The work spindle of a grinding machine runs in two pairs of angular contact bearings. One nut behind the rear pair has to clamp the inner rings of both, and this part passes its force forward.
- The gap between the rear and the front inner rings is 207 mm.
- Rear ring: bore 80, with a face out to 94. Front ring: bore 100, with a face out to 116. Nothing beyond those diameters may be touched, as cages and outer rings stand still or turn at another speed.
- From the rear ring the spindle is 80 across for 6, then 79. Its 100 seat starts 2 before the front ring.
- The part goes on from the rear, over an M80 thread.
- The housing's bore is at least 125.
- Allow 20 kN from the nut. The spindle turns at up to 500 rpm, in grease.
- 30 a year.

A straight tube can't do this job: one that fits the rear ring's face, 80 to 94 across, would miss the front ring, whose bore is 100. So the spacer is a tube with a flange at its front.

The tube is 92 outside and 80.2 inside. That bore slides over the M80 thread and is guided by the short 80 length of the spindle. Its section is about 1600 mm², so 20 kN gives 12.5 MPa. The flange is 112 across, inside the front ring's limit of 116, and 14 long.

The spindle's 100 seat reaches 2 mm into the spacer. The flange is therefore bored to 100.2 for a depth of 4. Without that recess the spacer would meet the seat's shoulder and leave the front bearings unclamped. Ten millimetres of solid flange remain behind it to carry the force outward.

It is turned from C45 tube and bored from both ends, which wastes far less than solid bar. Its end faces are then ground parallel within 0.003 mm: left as turned in two chuckings, they would tilt the inner rings and bend the spindle as the nut is tightened.

CAD program (build123d, mm):

```python
"""Work spacer, along z: its rear end, which meets the rear ring, is at z = 70, and its front end at z = 277."""

from math import acos, sin, tan
from build123d import *

FRONT_PAIR_Y, REAR_PAIR_Y = 301, 48  # where the backs of each bearing pair meet
BEARINGS = {7020: (100, 150, 24, 1.5, 14.5, 23), 7016: (80, 125, 22, 1.1, 13.05, 20),
            7008: (40, 68, 15, 1, 8.12, 17), 7204: (20, 47, 14, 1, 8.37, 10)}  # bore, outside, width, corner, ball, balls


def point(axis, at, level):
    """The point at a level along an axis; at is (y, z) across X, (x, z) across Y and (x, y) across Z."""
    u, v = at[:2]
    return Vector({"X": (level, u, v), "Y": (u, level, v), "Z": (u, v, level)}[axis])


def rounded_path(corners, radii, closed=True):
    """Lines and tangent arcs through the corners."""
    ends, edges = [], []
    for k, (here, r) in enumerate(zip(corners, radii)):
        if not r:
            ends.append((here, None, here))
            continue
        back, on = (corners[k - 1] - here).normalized(), (corners[(k + 1) % len(corners)] - here).normalized()
        half = acos(back.dot(on)) / 2
        ends.append((here + back * (r / tan(half)), here + (back + on).normalized() * (r / sin(half) - r), here + on * (r / tan(half))))
    for k, (first, crown, last) in enumerate(ends):
        if crown is not None:
            edges.append(Edge.make_three_point_arc(first, crown, last))
        following = ends[(k + 1) % len(ends)][0]
        if (closed or k + 1 < len(ends)) and (following - last).length > 1e-5:
            edges.append(Edge.make_line(last, following))
    return Wire(edges)


def sketch(axis, outline, level):
    """A face across an axis; each corner of the outline is (u, v) or (u, v, radius)."""
    return Face(rounded_path([point(axis, p, level) for p in outline], [p[2] if len(p) > 2 else 0 for p in outline]))


def turned(profile, place=Location(), mode=Mode.ADD):
    """A profile of (radius, z) or (radius, z, corner radius), revolved about the z of a place."""
    revolve(place * sketch("Y", profile, 0), Axis.Z.located(place), mode=mode)


start, end = REAR_PAIR_Y + BEARINGS[7016][2], FRONT_PAIR_Y - BEARINGS[7020][2]
with BuildPart() as spacer:  # one nut clamps both pairs through it, which closes their ground-in preload
    turned([(40.1, start), (46, start), (46, end - 14), (56, end - 14), (56, end), (50.1, end), (50.1, end - 4), (40.1, end - 4)])

result = spacer.part
```
